A 20 mm torch cable passes through the greased gear room of a robot's wrist. We need the fixed sleeve that keeps cable and grease apart; 300 a year.

Datum: the gear room's floor on the cable's axis, positive toward the tool, mm.
- The wall behind the floor is bored 32 H7 and opens at −11, where the cable bends from side to side. Three M3 threads in the floor, on a 43 circle, one at 0°.
- Two washers, 9 across, hold a bearing down at (−22.3, ±13.2) from the axis, the first figure along 0°.
- A reducer input with a 30 bore spins round the sleeve at 2,000 rpm; its gear begins at 6.5.
- The turning tool flange carries a lip seal for a 28 shaft, from 55 to 59. Beyond 62 the space is taken.
- The passage must be 25 throughout.

Seal and bore must run true to each other for the life of the robot.

Between a 25 mm passage and a 28 mm seal there is only 1.5 mm of wall, and the spinning input leaves 1 mm of air round it. Such a thin sleeve has to be steel, and the seal's lip wants a hard track. I use 42CrMo4, turned from both ends, with the track induction hardened.

The sleeve locates by an 11 mm long pilot in the 32 bore. Pilot and track are ground in line, so the lip sees little runout. A 50 mm flange, 3 thick, takes the three M3 screws. One side is cut flat at 17 mm from the axis to pass the bearing's washers. The bore has a 0.5 mm lead-in, so that leaves only 17 − 16.5 = 0.5 mm of face beside it there, and the pilot is a slip fit, so the flange is bedded in liquid sealant to keep the grease from creeping out to the cable.

The rear mouth is rounded to 2.8 mm, nearly the whole wall of the pilot, because the cable sweeps over it at every wrist movement. The front ends at 61.5, 2.5 past the seal, with a taper that opens the lip at assembly.

The model, in FreeCAD:

```python
"""J6 guard tube."""

import math
import FreeCAD as App
import Part
from FreeCAD import Vector

SLIP = 0.015
CLEARANCE = {3: 3.4, 4: 4.5, 5: 5.5, 6: 6.6, 8: 9, 10: 11, 12: 13.5, 14: 15.5}  # ISO 273


def polar(radius, angle, centre=(0, 0)):
    return (centre[0] + radius * math.cos(math.radians(angle)), centre[1] + radius * math.sin(math.radians(angle)))


def ring(pcd, count, start=0, centre=(0, 0)):
    return [polar(pcd / 2, start + 360 * k / count, centre) for k in range(count)]


WAVE6_FACE = 21
CABLE_BORE = 25
WRIST_FRONT = -100
GAP_FLOOR = -55  # where the 32 bore opens; like WRIST_FRONT and GEAR_FLOOR it counts from the wrist's centre, negative toward the tool
J6_TUBE, J6_TUBE_PILOT = 28, 32
J6_TUBE_SPOTS = ring(43, 3)
GEAR_FLOOR = -66
J6_FACE = WRIST_FRONT - WAVE6_FACE
J6_TUBE_MOUTH, J6_TUBE_END = GEAR_FLOOR - GAP_FLOOR, GEAR_FLOOR - J6_FACE + 6.5
J6_TUBE_FLANGE = (50, 3, 17)  # diameter, thickness, and its flat beside the pinion's bearing
J6_TUBE_SEAT = (J6_TUBE_PILOT - SLIP) / 2
J6_TUBE_OUTSIDE = [
    (J6_TUBE_SEAT - 0.3, J6_TUBE_MOUTH), (J6_TUBE_SEAT, J6_TUBE_MOUTH + 0.8), (J6_TUBE_SEAT, 0), (J6_TUBE_FLANGE[0] / 2, 0), (J6_TUBE_FLANGE[0] / 2, J6_TUBE_FLANGE[1]),
    (J6_TUBE / 2, J6_TUBE_FLANGE[1]), (J6_TUBE / 2, J6_TUBE_END - 2), (J6_TUBE / 2 - 0.7, J6_TUBE_END),
]
J6_TUBE_INSIDE = [(CABLE_BORE / 2, J6_TUBE_MOUTH, 2.8), (CABLE_BORE / 2, J6_TUBE_END - 0.3), (CABLE_BORE / 2 + 0.3, J6_TUBE_END)]

d, thickness, flat = J6_TUBE_FLANGE

# Half section in the XZ plane, with the bore's mouth rounded
r, level, size = J6_TUBE_INSIDE[0]
points = [Vector(x, 0, z) for x, z in J6_TUBE_OUTSIDE + J6_TUBE_INSIDE[:0:-1] + [(r, level + size)]]
middle = size * (1 - math.sqrt(0.5))
mouth_end = Vector(r + size, 0, level)
mouth = Part.Arc(points[-1], Vector(r + middle, 0, level + middle), mouth_end).toShape()
closing = Part.LineSegment(mouth_end, points[0]).toShape()
section = Part.Face(Part.Wire(Part.makePolygon(points).Edges + [mouth, closing]))
tube = section.revolve(Vector(0, 0, 0), Vector(0, 0, 1), 360)

# Flat and screw holes of the flange
cuts = [Part.makeBox(d - flat, 2 * d, thickness, Vector(-d, -d, 0))]
for x, y in J6_TUBE_SPOTS:
    cuts.append(Part.makeCylinder(CLEARANCE[3] / 2, thickness + 2, Vector(x, y, -1)))

result = tube.cut(cuts)
Part.show(result)
```
